This is the right-hand wall of the hood over a field robot's batteries and electronics. Heights are from the frame's underside and lengths from the robot's middle. The frame is 1,680 × 1,264 mm and wears a foam tape from 25 to 45 mm up, which needs a gap of 6 mm to the wall; between the end panels and the corners it is built up for a gap of 8 mm. The roof, 1,700 mm long with 20 mm corners, lies on the wall at 328 mm. Flat end panels, with outer faces 848 mm from the middle and edges 506 mm from the centreline, are welded behind the wall's ends. A 22 mm stop button sits 760 mm to the rear and 260 mm up. Rain and knocks are usual. Fifty a year.

I bend the wall and both corners from one 2 mm sheet of 5052-H32, which is light, bends without cracking and stands up to rain. The corners are rolled to 20 mm outside, matching the roof. Each end turns in by 154 mm and stops 486 mm from the centreline, so it laps the end panel by 20 mm. The welds then lie on flat faces, where they are easy to grind, and not on the corners that take the knocks.

The wall is 1,700 mm long and 315 mm high. It starts 13 mm above the frame's underside and so reaches 12 mm below the foam tape, which keeps splashes off the seal. The tape gets its 6 mm along the side and its 8 mm at the turned ends, but at the frame's square corners the bend leaves only 2.4 mm. A tighter bend would spare the tape but stand out past the roof's corner. So I ask the frame's designer to have the tape pared there to 3.6 mm before the hood goes on, so that it is squeezed by a third, as along the side. The paring curves down from full thickness where the bend begins, 10 mm before the frame's corner along the side and 12 mm before it along the end.

One 22.3 mm hole takes the stop button; it is cut with the blank. It lies 90 mm from the rear face, clear of the bend.

CAD program (CadQuery, mm):

```python
"""Right side.

SKIRT_Z, TOP_Z and STOP_Z are heights from the ground; the frame's underside is at 910.
The part's origin is at the middle of its length, on its outer face and lower edge; +x is to the rear, +y outward.
"""

import cadquery as cq

HOOD_L, HOOD_W, HOOD_R, SKIN = 1700, 1280, 20, 2
SKIRT_Z, TOP_Z = 923, 1240
WALL_H = TOP_Z - SKIN - SKIRT_Z
SEAM_Y = 486
PANEL_HOLE = 22.3
STOP_Z = 1170
SIDE_STOP_X = 760


def hood_side():
    depth = HOOD_W / 2 - SEAM_Y
    seam = cq.Workplane("XY", origin=(0, -depth, 0))
    outer = (
        seam.box(HOOD_L, depth, WALL_H, centered=(True, False, False))
        .edges("|Z and >Y")
        .fillet(HOOD_R)
    )
    inner = (
        seam.box(HOOD_L - 2 * SKIN, depth - SKIN, WALL_H, centered=(True, False, False))
        .edges("|Z and >Y")
        .fillet(HOOD_R - SKIN)
    )
    return outer.cut(inner)


stop_hole = (
    cq.Workplane("XZ")
    .center(SIDE_STOP_X, STOP_Z - SKIRT_Z)
    .circle(PANEL_HOLE / 2)
    .extrude(2 * SKIN, both=True)
)

result = hood_side().cut(stop_hole)
```
